Under the turning millstone of a wooden automaton lies a round table, which should show as a rim around the 47 mm stone. The stone runs 0.8 mm above the table's top face on a 2 mm shaft through the centre; a 4 mm shoulder on the shaft reaches 0.4 mm below that face. The shaft is carried elsewhere, and the table should only steady it under a knock. Three legs stand 21.5 mm from the centre, 120 degrees apart, each with a tab 5 mm wide radially, 2.5 thick and 2 high. The model is used indoors, and 20,000 are built a year.

The table must stay flat, because 0.8 mm is all there is under the stone. Plywood's crossed layers warp less than a solid board of the same thickness, so it is a laser-cut 2.5 mm plywood disc. The legs' 2 mm tabs end 0.5 mm below its top face, clear of the stone.

A diameter of 62 mm leaves a 7.5 mm rim around the stone. The centre hole is 5 mm, 0.5 mm clear of the shaft's shoulder all round. In normal running they don't touch, and a sideways knock brings them together before the shaft bends far.

The three slots are 4.9 x 2.5 mm with the long side radial, and grip the 5 mm tabs by 0.1 mm. About 7 mm of wood is left between slot and rim. A warped sheet could still rub the stone, so flatness needs checking on delivery.

The part in OpenSCAD (millimetres):

```openscad
// Table.

$fn = 192;

PLY = 2.5;
SLOT_W = PLY;  // passes the thickest sheet of the lot, which is sanded to +0 -0.1; no grip depends on it
TIGHT = 0.1;  // every slot and notch is this much shorter than its tab is wide, so that cut edge grips cut edge
SHORT_TAB = 5;
TABLE_D = 62;
TABLE_LEGS = 3;
TABLE_LEG_R = 21.5;
TABLE_HOLE = 5;  // round the mill shaft's shoulder; the gearbox carries the shaft, and this hole only steadies it under a knock

// The slot for a tab of that width.
module slot(length) {
    square([length - TIGHT, SLOT_W], center = true);
}

module table() {
    linear_extrude(height = PLY)
        difference() {
            circle(d = TABLE_D);
            circle(d = TABLE_HOLE);
            for (i = [0 : TABLE_LEGS - 1])
                rotate(i * 360 / TABLE_LEGS)
                    translate([TABLE_LEG_R, 0])
                        slot(SHORT_TAB);
        }
}

table();
```
